This ring carries a water-cooled motor's wound core inside a machine housing and forms its water passages. Make 600 a year. z runs from the front face; angle 0 is the cable exit.
- Housing: bore 230 H8, ports of 8 mm at z = 25 and 85, angle 0. Inhibited water, 8 bar, 6 litres a minute. O-rings of 2.62 cord.
- Length 110. Twelve M5 screws, 10 deep, at either end on a 220 circle, first at 15°.
- Steel core: 210.08 diameter, z = 20 to 90, with a key 5.8 wide to radius 106.2 at angle 0. It enters from the rear and passes on 280 Nm and 1.7 kW.
- Winding: within radius 101.6 in front and 104.2 behind. Resin is cast round it, to 1 mm below both faces.
- M3 screws at radius 108, angles 30°, 7.5° and -22.5°, for parts seated at z = 105 that need 9 mm of room.

The core has to be gripped hard and cooled through the same surface, so I shrink it into a 210.00 seat. Steel grows with the core and keeps the 0.08 mm of grip. S355 tube is turned, with seat and outside in one chucking so that they run true, then plated against the water.

The housing closes four open channels, 9 × 5, at a pitch of 20, which puts the first and last on the ports. Notches 16 wide, on alternate sides, lead the water from each channel to the next. Seal grooves 2 deep squeeze the cord by about 20%.

A shoulder of 204 stops the core and still clears the winding. Behind the seat the bore opens to 210.4, so the core drops in freely. The keyway runs out in a relief at the shoulder, where the wall under the first channel is thinnest: 3.2 mm, or 27 MPa at 8 bar. Five scallops in the rear rim key the resin.

The model, in build123d:

```python
"""Cooling jacket."""

import math
from build123d import *

EDGE, BREAK = 0.5, 0.2  # lead-ins and broken edges
THREAD_D, THREAD_PITCH = 5, 0.8
THREAD_L, DRILL_L, DRILL_POINT = 10, 12.5, 140
FRAME_D, JACKET_L = 230, 110
JACKET_FIT = 0.15  # off the diameter: 230 f9 once plated, for the machine's H8 housing bore
LEAD_L, LEAD_ANGLE = 2, 30
CHANNELS, CHANNEL_PITCH, CHANNEL_W, CHANNEL_DEPTH = 4, 20, 9, 5  # the machine's ports meet the first and the last
NOTCH_W = 16
SEAL_FROM_END, SEAL_W = 13.5, 3.3  # grooves for ISO 3601 O-rings
SEAL_DEPTH = 2
STATOR_HOLES, STATOR_PCD, STATOR_FIRST = 12, 220, 15  # the same again in the rear face
MOUTH_D = 209
MOUTH_L, MOUTH_FILLET = 10, 0.4
SEAT_D, SHOULDER_D, RELIEF_W, RELIEF_DEPTH = 210, 204, 2, 1.7  # the core's seat and shoulder; the keyway runs out in the relief
GUIDE_D, GUIDE_RAMP = 210.4, 1  # behind the seat the bore is eased, and leads the core in
KEYWAY_W, KEYWAY_DEPTH = 6, 1.5  # clocks the core, in line with the power cable
SCALLOPS, SCALLOP_FIRST, SCALLOP_D, SCALLOP_AT, SCALLOP_DEPTH = 6, 30, 9, 103.5, 4  # keys for the resin in the rear rim
RIM_SCREW_AT, POCKET_DEPTH, ANCHOR_ANGLES = 108, 5, (7.5, -22.5)  # pockets for the cable anchor, and for the earth screw in place of the first scallop
RIM_SCREW_D, RIM_PITCH, RIM_THREAD_L, RIM_DRILL_L = 3, 0.5, 5.5, 7.5
SHEETS, SHEET_T = 140, 0.5
JACKET_D = FRAME_D - JACKET_FIT
JACKET_R = JACKET_D / 2
MIDDLE = JACKET_L / 2
LEAD_DROP = LEAD_L * math.tan(math.radians(LEAD_ANGLE))
CHANNEL_Z = [MIDDLE + (k - (CHANNELS - 1) / 2) * CHANNEL_PITCH for k in range(CHANNELS)]
NOTCHES = [(0 if k % 2 else 180, z + CHANNEL_PITCH / 2) for k, z in enumerate(CHANNEL_Z[:-1])]
NOTCH_LIP = math.sqrt(JACKET_R ** 2 - (NOTCH_W / 2) ** 2)  # where a notch's walls meet the outside
SEAL_Z = (SEAL_FROM_END, JACKET_L - SEAL_FROM_END)
POCKET_Z = JACKET_L - POCKET_DEPTH
RIM_SCREW_ANGLES = (SCALLOP_FIRST, *ANCHOR_ANGLES)
STACK_L = SHEETS * SHEET_T
STACK_Z, STACK_TOP = MIDDLE - STACK_L / 2, MIDDLE + STACK_L / 2
UNDER = (Align.CENTER, Align.CENTER, Align.MAX)


def polar(radius, angle):
    return radius * math.cos(math.radians(angle)), radius * math.sin(math.radians(angle))


SCALLOP_PLACES = [polar(SCALLOP_AT, SCALLOP_FIRST + k * 360 / SCALLOPS) for k in range(1, SCALLOPS)]
RIM_SCREW_PLACES = [polar(RIM_SCREW_AT, angle) for angle in RIM_SCREW_ANGLES]
LUG_PLACE, *ANCHOR_PLACES = [Rot(Z=angle) * Pos(RIM_SCREW_AT, 0, POCKET_Z) for angle in RIM_SCREW_ANGLES]


def tapped_hole(d, pitch, thread_l, drill_l):
    """A blind thread with its chamfer and tap drill, from z = 0 downward."""
    core = (d - pitch) / 2
    point = core / math.tan(math.radians(DRILL_POINT / 2))
    with BuildPart() as hole:
        with BuildSketch(Plane.XZ):
            Polygon((0, 0), (0, -drill_l - point), (core, -drill_l), (core, -thread_l), (d / 2, -thread_l), (d / 2, -BREAK), (d / 2 + BREAK, 0), align=None)
        revolve(axis=Axis.Z)
    return hole.part


def end_faces(length):
    return Plane.XY.rotated((180, 0, 0)), Plane.XY.offset(length)


def rim_pockets():
    """The scallops, the screws' pockets and the keyway in the rear rim, each with its depth."""
    with BuildSketch() as scallops:
        with Locations(*SCALLOP_PLACES):
            Circle(SCALLOP_D / 2)
    with BuildSketch() as pockets:
        with Locations(*RIM_SCREW_PLACES):
            Circle(SCALLOP_D / 2)
    with BuildSketch() as keyway:
        with Locations((SEAT_D / 2, 0)):
            Rectangle(2 * KEYWAY_DEPTH, KEYWAY_W)
    return (scallops.sketch, SCALLOP_DEPTH), (pockets.sketch, POCKET_DEPTH), (keyway.sketch, JACKET_L - STACK_Z - RELIEF_W / 2)


def mouth_corner(sketch):
    return sketch.vertices().sort_by_distance((MOUTH_D / 2, MOUTH_L, 0))[0]


mounting_hole = tapped_hole(THREAD_D, THREAD_PITCH, THREAD_L, DRILL_L)
rim_hole = tapped_hole(RIM_SCREW_D, RIM_PITCH, RIM_THREAD_L, RIM_DRILL_L)
pockets = rim_pockets()
with BuildPart() as jacket:
    with BuildSketch(Plane.XZ) as wall:
        Polygon((MOUTH_D / 2, 0), (JACKET_R - LEAD_DROP, 0), (JACKET_R, LEAD_L), (JACKET_R, JACKET_L - LEAD_L),
                (JACKET_R - LEAD_DROP, JACKET_L), (GUIDE_D / 2 + EDGE, JACKET_L), (GUIDE_D / 2, JACKET_L - EDGE), (GUIDE_D / 2, STACK_TOP + GUIDE_RAMP),
                (SEAT_D / 2, STACK_TOP), (SEAT_D / 2, STACK_Z), (SHOULDER_D / 2, STACK_Z), (SHOULDER_D / 2, MOUTH_L), (MOUTH_D / 2, MOUTH_L), align=None)
        fillet(mouth_corner(wall), MOUTH_FILLET)
        chamfer(wall.vertices().group_by(Axis.Y)[0].sort_by(Axis.X)[0], BREAK)
        with Locations((SEAT_D / 2, STACK_Z + RELIEF_W / 2)):
            Rectangle(2 * RELIEF_DEPTH, RELIEF_W, mode=Mode.SUBTRACT)
        with Locations(*[(JACKET_R, z) for z in CHANNEL_Z]):
            Rectangle(2 * CHANNEL_DEPTH, CHANNEL_W, mode=Mode.SUBTRACT)
        with Locations(*[(JACKET_R, z) for z in SEAL_Z]):
            Rectangle(2 * SEAL_DEPTH, SEAL_W, mode=Mode.SUBTRACT)
        chamfer(wall.vertices().group_by(Axis.X)[-1].sort_by(Axis.Y)[1:-1], BREAK)
    revolve(axis=Axis.Z)
    # The water runs round both halves of a channel, and through a notch into the next
    with Locations(*[(*polar(JACKET_R, angle), z) for angle, z in NOTCHES]):
        Box(2 * CHANNEL_DEPTH, NOTCH_W, CHANNEL_PITCH, mode=Mode.SUBTRACT)
    chamfer([lip for lip in jacket.edges().filter_by(Axis.Z) if math.isclose(abs(lip.center().X), NOTCH_LIP)], BREAK)
    with Locations(*end_faces(JACKET_L)), PolarLocations(STATOR_PCD / 2, STATOR_HOLES, STATOR_FIRST):
        add(mounting_hole, mode=Mode.SUBTRACT)
    for outline, depth in pockets:
        extrude(Pos(Z=JACKET_L) * outline, amount=-depth, mode=Mode.SUBTRACT)
    with Locations((0, 0, JACKET_L)), Locations(*SCALLOP_PLACES, *RIM_SCREW_PLACES):
        Cone(SCALLOP_D / 2, SCALLOP_D / 2 + BREAK, BREAK, align=UNDER, mode=Mode.SUBTRACT)
    with Locations(LUG_PLACE, *ANCHOR_PLACES):
        add(rim_hole, mode=Mode.SUBTRACT)

result = jacket.part
```
